An arch over the mower carries its antennas. Design the bracket that holds the arch's left foot out from the chassis; 300 a year.

Datum: the foot's axis, on the face that it stands on; x forward, y outboard. The foot is a round socket, 63.5 mm across, with three M6 threads in its base on a 50 mm circle, one of them straight ahead. A cable comes up through its middle by a 24 mm way. The arch legs are bent tube, so their spacing varies a little.

The chassis rail runs along x with its outer face at y −64; it is 31.75 mm high and its top is level with the datum face. A floor sheet lies on that level round the socket. The drive tyre ends at x −169.

Someone leaning on the arch puts 60 N m on the foot, sideways. Wet, outdoors.

The foot stands 64 mm out from the rail, and its 60 N m must go into the rail without letting the arch nod. A flat 3 mm sheet, 257 mm long at the rail, would see 60 N m / 396 mm³ = 152 MPa. It would hold, but it would flex. So I fold a 40 mm skirt down from all five free edges, which makes a stiff shallow tray from one laser-cut S235 blank. Each skirt stops about 2 mm short of the corner, so that neighbouring bends don't collide.

At the rail no other bend is in the way, so the two end skirts and their bends run right up to it, and the tray is welded down the rail's face as well as along the top. If they stopped 2 mm short there too, the 60 N m would cross flat sheet, only 245 mm wide between the bends: 60 N m / 377 mm³ = 159 MPa. Welded over the 27 mm between the rail's rounded edges, the two skirts alone, without the top sheet's help, see 60 N m / 739 mm³ = 81 MPa.

The top stays flat and level with the rail, because the floor lies on it. The tray tapers from the rail to 102 mm at its outer edge and starts 137 mm behind the socket's axis, 32 mm clear of the tyre.

The three screw holes are 7 mm for M6, so that the socket can follow the bent leg. A 24 mm hole in the middle takes the cable.

CAD program (FreeCAD, mm):

```python
"""Left outrigger. Axes run as in the brief, but its datum, the foot's axis on the top face, lies at x 332, y 328, z 372."""

import FreeCAD as App
import Part
from FreeCAD import Vector
from math import cos, radians, sin, sqrt

T30 = 3.04
RAIL_TOP = 372
OUTRIGGER, OUTRIGGER_SKIRT = ((195, 264), (195, 345), (270, 395), (372, 395), (452, 325), (452, 264)), 40
ARCH_X = 332
ARCH_Y = 328
SOCKET_PCD = 50
SOCKET_HOLE = 7
Z = Vector(0, 0, 1)


def polar(radius, angle, centre=(0, 0)):
    return centre[0] + radius * cos(radians(angle)), centre[1] + radius * sin(radians(angle))


def ring_of(count, diameter, first=0, centre=(0, 0)):
    return [polar(diameter / 2, first + 360 * k / count, centre) for k in range(count)]


def hole(d, x, y, depth):
    """A cutter that reaches depth to either side of the top face."""
    return Part.makeCylinder(d / 2, 2 * depth, Vector(x, y, RAIL_TOP - depth))


def prism(points, along):
    return Part.Face(Part.makePolygon(points + points[:1])).extrude(along)


def bend(centre, outward, along, radius, t):
    """A quarter bend about centre, from straight up round to outward, with the given inside radius."""
    outer = radius + t
    middle = (Z + outward) * (1 / sqrt(2))
    a, b = centre + Z * outer, centre + outward * outer
    c, d = centre + outward * radius, centre + Z * radius
    profile = Part.Wire([
        Part.Arc(a, centre + middle * outer, b).toShape(),
        Part.LineSegment(b, c).toShape(),
        Part.Arc(c, centre + middle * radius, d).toShape(),
        Part.LineSegment(d, a).toShape(),
    ])
    return Part.Face(profile).extrude(along)


rim = [Vector(x, y, RAIL_TOP) for x, y in OUTRIGGER[::-1]]
setback = 2 * T30  # the inside radius is the sheet's thickness
gap = 0.6 * T30 + 0.3  # skirts hang a little short at each corner
relief = T30 / 2  # where two bends meet at a corner, both stop short of it

directions = [(b - a).normalize() for a, b in zip(rim, rim[1:])]
inwards = [Z.cross(along) for along in directions]

# flat top, set back from the rim by the bends
flat = [rim[0] + inwards[0] * setback]
for corner, m, n in zip(rim[1:-1], inwards, inwards[1:]):
    flat.append(corner + (m + n) * (setback / (1 + m.dot(n))))
flat.append(rim[-1] + inwards[-1] * setback)
top = prism(flat, Z * -T30)

panels = []
last = len(directions) - 1
for k, (along, inward) in enumerate(zip(directions, inwards)):
    origin = rim[k]
    length = (rim[k + 1] - origin).Length

    # the end skirts meet the rail, and are welded down its face
    low = 0 if k == 0 else gap
    high = length if k == last else length - gap
    p = origin + along * low - Z * setback
    q = origin + along * high - Z * setback
    drop = Z * (OUTRIGGER_SKIRT - setback)
    panels.append(prism([p, q, q - drop, p - drop], inward * T30))

    start = max(low, (flat[k] - origin).dot(along)) + (0 if k == 0 else relief)
    end = min(high, (flat[k + 1] - origin).dot(along)) - (0 if k == last else relief)
    centre = origin + along * start + inward * setback - Z * setback
    panels.append(bend(centre, inward * -1, along * (end - start), T30, T30))

part = top.multiFuse(panels).removeSplitter()

cutters = [hole(SOCKET_HOLE, x, y, 4) for x, y in ring_of(3, SOCKET_PCD, 0, (ARCH_X, ARCH_Y))]
cutters.append(hole(24, ARCH_X, ARCH_Y, 4))  # cable way

result = part.cut(cutters)
Part.show(result)
```
